Air holes in a power strip's steel side open toward live parts. Add something behind them that stops any straight probe but lets air by. Measure x from the first column of holes, z from the housing's back, and depth inward from the wall's inner face.

The holes are 2 mm in a 1.2 mm wall: 21 columns at 8 mm pitch and five rows from z = 8 to 24. The wall ends at z = 38. Screw collars, 4.2 across, stand on it at x = -13 and 169.5, z = 32. A terminal block leaves only 2.4 mm of depth in front of the wall. The housing's floor is at z = 1.2.

It is 60 °C outside and warmer within; the material must not spread fire. There is no load but its own weight. Quantity: 4,000 a year.

With 2.4 mm of depth, only a film fits. I use 0.5 mm flame-retardant polycarbonate with an adhesive back, cut on a steel-rule die and joggled on a hot former.

The top 10 mm, from z = 27 to 37, sticks to the wall above the holes. Below it the film steps in and hangs 1.5 mm clear of the wall, 2.0 mm deep in all, so it misses the terminal block by 0.4 mm. Air passes down behind it and out at the open lower edge and ends.

The edges follow from the steepest probe. Through a 2 mm hole in a 1.2 mm wall it moves sideways 2 mm, then 2.5 mm more over the gap. From the lowest row it meets the film at z = 4.5, so the film goes down to z = 4. Past the end columns it reaches 3.5 mm from the hole's centre, so the film runs 5 mm past them. At 170 mm long it still fits between the screw collars.

The model, in OpenSCAD:

```openscad
/*
Vent baffle. Stuck to the wall above the vents, it hangs clear behind them

The solid's x starts at the film's end, 5 mm before the first column of holes; y is the depth from the wall, z the height from the housing's back.
BAFFLE_X counts from the housing's end, 160 mm before that column.
*/

$fn = 96;

// no straight way leads from a vent to live metal
BAFFLE_X = [155, 325];
BAFFLE_Z = [4, 27, 37];
BAFFLE_GAP = 1.5;
FILM_T = 0.5;

LENGTH = BAFFLE_X[1] - BAFFLE_X[0];
BEND_Z = BAFFLE_Z[1] - BAFFLE_GAP;
MITRE = FILM_T / 2 * tan(22.5);  // the corners of a 45 degree fold lie this far above and below its middle

// centres of the folds, shared by their inside and outside radii
UPPER_FOLD = [2 * FILM_T, BAFFLE_Z[1] + 3 * MITRE];
LOWER_FOLD = [BAFFLE_GAP - FILM_T, BEND_Z - 3 * MITRE];

INSIDE_R = FILM_T;
OUTSIDE_R = 2 * FILM_T;

// Points of a 45 degree arc from angle a to angle b.
function fold_arc(centre, r, a, b, steps = $fn / 8) = [
    for (i = [0 : steps])
        let (angle = a + (b - a) * i / steps)
        centre + r * [cos(angle), sin(angle)]
];

BAFFLE_SECTION = concat(
    [[0, BAFFLE_Z[2]]],
    fold_arc(UPPER_FOLD, OUTSIDE_R, 180, 225),
    fold_arc(LOWER_FOLD, INSIDE_R, 45, 0),
    [[BAFFLE_GAP, BAFFLE_Z[0]]],
    [[BAFFLE_GAP + FILM_T, BAFFLE_Z[0]]],
    fold_arc(LOWER_FOLD, OUTSIDE_R, 0, 45),
    fold_arc(UPPER_FOLD, INSIDE_R, 225, 180),
    [[FILM_T, BAFFLE_Z[2]]]
);

rotate([90, 0, 90])
    linear_extrude(height = LENGTH)
        polygon(BAFFLE_SECTION);
```
